The fitter must read a printed caution before mounting a motor.

- It hangs at the side of the motor's flange from a loop of 0.6 mm wire through a mounting hole.
- It should be seen both from the front and from the side.
- A self-adhesive ring, 9 mm outside and 4 mm inside, reinforces the place where the wire passes, and must lie flat.
- It is thrown away at mounting, so it must cost next to nothing.
- It stays dry, in the motor's carton.
- 6,000 a year.

Card of 0.3 mm prints well, costs little and can be thrown away with the carton. A steel-rule die cuts outline and eye in one stroke.

The tag measures 50 x 85 mm and hangs by a corner. A crease of 1.5 mm inside radius runs down the diagonal and turns one half by 90 degrees, so one half faces the front and the other the side. The fold also stiffens the card. The two corners on the crease are cut off 3 mm in, so no sharp folded point is left.

The eye is 4 mm, 17 mm below the upper corner and 6 mm beside the diagonal. That leaves 9.6 mm of card to the nearest edge against tearing, and the 9 mm ring just clears the crease, so it sticks flat.

CAD program (CadQuery, mm):

```python
"""Caution tag."""

import math
import cadquery as cq

TAG_W, TAG_L, TAG_T, TAG_FOLD_R, TAG_CLIP = 50, 85, 0.3, 1.5, 3
TAG_EYE = (-6, -17)
TAG_EYE_D = 4

TAG_DIAGONAL = math.hypot(TAG_W, TAG_L)
TAG_CREASE = math.pi / 2 * (TAG_FOLD_R + TAG_T / 2)


def tag_corners():
    """The flat card, with its diagonal hanging from the origin."""
    across, down = TAG_W * TAG_L / TAG_DIAGONAL, TAG_W ** 2 / TAG_DIAGONAL
    half = [(TAG_CLIP * across / (TAG_DIAGONAL - down), -TAG_CLIP), (-TAG_CLIP * across / down, -TAG_CLIP), (-across, -down)]
    return half + [(-x, -TAG_DIAGONAL - y) for x, y in half]


half = TAG_CREASE / 2
flat = (
    cq.Workplane("XY")
    .polyline(tag_corners()).close()
    .moveTo(*TAG_EYE).circle(TAG_EYE_D / 2)
    .extrude(TAG_T)
    .edges("|Z").edges("<X or >X").fillet(1)
)
beyond = cq.Workplane("XY").box(TAG_DIAGONAL, 3 * TAG_DIAGONAL, 10, centered=(False, True, True))
front = flat.cut(beyond.translate((-half, 0, 0)))
side = flat.intersect(beyond.translate((half, 0, 0)))

crease = (-half, 0, -TAG_FOLD_R), (-half, 1, -TAG_FOLD_R)
bend = (
    cq.Workplane("YZ", origin=(-half, 0, 0))
    .moveTo(-TAG_DIAGONAL / 2, TAG_T / 2)
    .rect(TAG_DIAGONAL - 2 * TAG_CLIP, TAG_T)
    .revolve(90, (0, -TAG_FOLD_R), (1, -TAG_FOLD_R))
)
tag = front.union(bend).union(side.translate((-TAG_CREASE, 0, 0)).rotate(*crease, 90))

result = tag
```
